Under each sliding pad holder of a sheet lifter lies a foot from which the suction pad hangs. Seen from the pad's middle, with x along the arm, four shoulder screws of 12 mm diameter with 18 mm heads stand at x ±44, y ±60; the pad hangs on the heads and can rise 6 mm, the screws sliding through the foot. Two upright yokes, 10 mm thick and 82 mm wide, are welded on top with their outer faces at x ±40, their legs standing at y ±31 to ±41. In the innermost position a frame clamp occupies everything beyond x 43 on one side, within y ±45.3; holders are fitted either way round. The pad may pull with 3.4 kN. Six go into every lifter, which makes 360 a year.

The screws stand wider apart than the clamp allows the middle of the foot to be, and that gives the outline. A 114 × 146 mm rectangle is notched on both sides to 80 mm wide, over y ±48. The clamp then clears by 3 mm endways and 2.7 mm sideways, and the foot is symmetrical, so it fits either way round.

Each 12.5 mm hole gives the shoulder 0.5 mm of play for sliding. The 13 mm corner radius is centred on the hole, so the 18 mm head has support all round.

Two screws pull with 1.7 kN, 19 mm outside the yokes' legs. On a section 80 mm wide and 8 mm thick that is 38 MPa, so twice the load is no trouble.

S355 welds well to the yokes. Laser cutting gives outline, notches and holes in one pass, which suits 360 a year without a die.

The part in CadQuery (millimetres):

```python
"""Holder foot."""

import cadquery as cq

PAD_SCREWS = (88, 120)
FOOT_R, FOOT_T, FOOT_NOTCH = 13, 8, 96  # the notches pass the clamps of the cross arms
SHOULDER_D = 12
HOLDER_L = 80

notches = (
    cq.Workplane("XY")
    .rarray(2 * HOLDER_L, 1, 2, 1)
    .rect(HOLDER_L, FOOT_NOTCH)
    .extrude(FOOT_T)
    .edges("|Z")
    .fillet(4)
)

foot = (
    cq.Workplane("XY")
    .rect(*[size + 2 * FOOT_R for size in PAD_SCREWS])
    .extrude(FOOT_T)
    .edges("|Z")
    .fillet(FOOT_R)
    .cut(notches)
    .faces(">Z")
    .workplane(origin=(0, 0, 0))
    .rarray(*PAD_SCREWS, 2, 2)
    .hole(SHOULDER_D + 0.5)
)

result = foot
```
